- One of two posts that carry a fast robot arm on a bench stand. Four a year.
- Datum: the lower end, which stands on a 25.4 mm square rail.
- Front: M6 screws of a corner plate at 12.7 and 38.1 mm; of the arm's mounting plate at 576.6 to 756.6 mm, every 45 mm; of an upper corner plate at 850.9, 876.3 and 901.7 mm.
- Rear: M6 screws of an electronics plate at 339.8 and 441.4 mm.
- Outer side: M6 screws of a foot brace at 89.8 mm and a long brace at 882.6 mm.
- Inner side: a 25.4 mm square crossbar butts on, centred at 901.7 mm, its top flush with the post's.
- A foam sleeve of 31 mm bore is stretched over the lower part.
- Load: 50 N at 667 mm, either sideways, or fore and aft together with a moment of 17 N m. It reverses with each stroke.
- Dry room; one person lifts the whole stand.

Screws arrive on three sides at fourteen heights, and the arm's mounting plate brings a pitch of its own, 45 mm. A slotted profile takes them all without a drilled hole, and lets the fitter shift a plate before tightening. I use 25.4 mm square 6063-T6 with a 6.5 mm slot in each face, sawn square and anodised.

The length is 914.4 mm: the crossbar's centre at 901.7 plus half its 25.4 mm height, so the tops are flush.

As a free post it would see 50 N x 0.667 m + 17 = 50 N m at its foot. The slotted section has about 1,530 mm³, which gives 33 MPa. Strength is thus no issue. Sideways sway would be 3.6 mm, and the two braces are there to cut it. A larger profile would only add mass for the person who lifts the stand.

CAD program (CadQuery, mm):

```python
"""Upright. It stands along Z with the origin at half its length, so the lower end, the datum, is at z = -457.2."""

import cadquery as cq

RAIL, RAIL_CORNER, RAIL_BORE = 25.4, 2, 5.2
SLOT, SLOT_LIP, SLOT_WIDE, SLOT_CORE = 6.5, 2.2, 14.8, 9
HALF = RAIL / 2
UPRIGHT_L = 36 * RAIL

lip, floor = HALF - SLOT_LIP, SLOT_CORE / 2
knee = lip - 1.5
side = [(HALF + 1, SLOT / 2), (lip, SLOT / 2), (lip, SLOT_WIDE / 2), (knee, SLOT_WIDE / 2), (floor, SLOT_WIDE / 2 - knee + floor)]

length = UPRIGHT_L

slot = (
    cq.Workplane("XY")
    .polyline(side + [(x, -y) for x, y in side[::-1]])
    .close()
    .extrude(length / 2, both=True)
)

part = (
    cq.Workplane("XY")
    .box(RAIL, RAIL, length)
    .edges("|Z")
    .fillet(RAIL_CORNER)
    .faces(">Z")
    .workplane(origin=(0, 0, 0))
    .hole(RAIL_BORE)
)
for i in range(4):
    part = part.cut(slot.rotate((0, 0, 0), (0, 0, 1), 90 * i))

result = part
```
